In a resist pump this rod ties the piston to the collar of its return spring, whose top is 67.3 mm below the piston's underside. From that underside at rest, the rod runs through a PTFE-lined bush of 8 mm bore, 0.3 to 8.3 mm down, and a 7.5 × 1.5 mm O-ring 12.3 mm down, into which it is lowered from above, and slides 14 mm upward; over it are a 7.7 mm piston web with a 6.1 mm hole and then a clamp tapped M6, 10 mm deep, while the collar's M6 thread has 13 mm free for it. When the piston, 64 mm across and under 414 kPa, meets its stop, the rod is pulled with 1.3 kN; it must be possible to turn it firmly at assembly, and we make 120 pumps a year.

The rod is a tie bar and a sealing surface at once. It is turned from 303, ground to 7.96 mm for the bush and the O-ring, and passivated.

Both ends are M6 studs with shoulders, which fix the 67.3 mm between piston and collar. The upper stud is 15 mm long: 7.7 mm lie in the piston's web and 7.3 mm in the clamp, a little more than one thread diameter. The lower one is 10 mm and stays within the collar's free thread.

The weakest places are the 4.4 mm reliefs beside the shoulders. There 1,310 N on 15.2 mm² gives 86 MPa, about a third of the steel's yield.

A 3 mm cross hole takes a tommy bar for tightening. It lies 57.3 mm below the piston, so even at full stroke it stays 28 mm short of the O-ring, and passes it only at assembly. On that one pass the O-ring, squeezed by about 0.25 mm, bulges into the hole, and sharp edges could nick it: both are therefore rounded to 0.5 mm and polished. The lower end of the ground part tapers by 0.4 mm, to lead it through the O-ring.

CAD program (CadQuery, mm):

```python
"""Pump rod. z = 0 is the underside of the pump's body; the piston's underside at rest is PISTON_Z, 7.3 mm above it."""

import math
import cadquery as cq

RELIEF, RELIEF_W, THREAD_LEAD = 0.8, 2, 0.7  # depth and width of the relief, and the chamfer, of threads of 1 mm pitch
PUMP_FLOOR = 7
PUMP_ROD = 8
COLLAR_Z = -60
ROD_END = -70
ROD_THREAD = 6
ROD_STUD = 15
TOMMY_HOLE = 3
TOMMY_Z = -50
TOMMY_EDGE = 0.5  # radius of the hole's edges, polished, since they pass the O-ring at assembly
PISTON_Z = PUMP_FLOOR + 0.3


def stud(d, root, tip):
    """The profile of a thread of 1 mm pitch, from the relief at its shoulder to the chamfer at its tip."""
    r, way = d / 2, math.copysign(1, tip - root)
    return [(r - RELIEF, root), (r - RELIEF, root + way * RELIEF_W), (r, root + way * RELIEF_W), (r, tip - way * THREAD_LEAD), (r - THREAD_LEAD, tip)]


r, top = PUMP_ROD / 2 - 0.02, PISTON_Z + ROD_STUD
profile = [
    (0, ROD_END),
    *stud(ROD_THREAD, COLLAR_Z, ROD_END)[::-1],
    (r - 0.4, COLLAR_Z),
    (r, COLLAR_Z + 1),
    (r, PISTON_Z),
    *stud(ROD_THREAD, PISTON_Z, top),
    (0, top),
]
rod = cq.Workplane("XZ").polyline(profile).close().revolve(360, (0, 0, 0), (0, 1, 0))
tommy_hole = cq.Workplane("XZ", origin=(0, 0, TOMMY_Z)).circle(TOMMY_HOLE / 2).extrude(PUMP_ROD / 2, both=True)

result = rod.cut(tommy_hole).edges("%BSPLINE").fillet(TOMMY_EDGE)  # only the hole's two edges are splines
```
